- Closes the cable room in the underside of a robot's base.
- The base has a round recess, 158 mm across and 5 mm deep. Six M4 threads, 9 mm deep, lie in its floor on a 147 mm circle.
- A foam ring, 139 mm outside and 132 mm inside, lies in a step of the floor; the lid presses it flush with the metal.
- The base stands on a flat steel plate: nothing may project from the recess, screw heads included.
- IP67, so 1 m of water, or 10 kPa, may press on it.
- Cleaning water can collect underneath.
- Opened to reach the cables. 1,500 a year.

Water can stand under the base unseen, so the lid is stainless 304, which needs no coating. It is a flat disc with six holes, laser cut and ready to fit.

The recess sets the thickness. A 2.5 mm sheet under M4 button heads, 2.2 mm high, makes 4.7 mm and leaves 0.3 mm to the mounting face. Ordinary cap screws, with heads 4 mm high, would stand out.

Under 10 kPa, a disc held on the 147 mm screw circle is stressed to about 11 MPa and bows by less than 0.1 mm. It bears on metal outside the foam ring, so the screws can't crush the seal.

At 157 mm across it drops into the recess with 0.5 mm all round. The 4.5 mm holes take up the tolerance of the threads.

CAD program (FreeCAD, mm):

```python
"""Bottom plate."""

import math
import FreeCAD as App
import Part
from FreeCAD import Vector

PLATE_D = 157
PLATE_T = 2.5
PLATE_PCD = 147
THREAD = {2.5: (0.45, 2.9, 4.5, 2), 3: (0.5, 3.4, 5.5, 2.5), 4: (0.7, 4.5, 7, 3), 5: (0.8, 5.5, 8.5, 4), 6: (1, 6.6, 10, 5), 8: (1.25, 9, 13, 6)}


def polar(radius, angle):
    return radius * math.cos(math.radians(angle)), radius * math.sin(math.radians(angle))


def circle_of(pcd, count, start=0):
    return [polar(pcd / 2, start + 360 * k / count) for k in range(count)]


def plate_screws():
    return circle_of(PLATE_PCD, 6)


plate = Part.makeCylinder(PLATE_D / 2, PLATE_T)
holes = [Part.makeCylinder(THREAD[4][1] / 2, PLATE_T + 2, Vector(x, y, -1)) for x, y in plate_screws()]
plate = plate.cut(holes)

result = plate
Part.show(result)
```
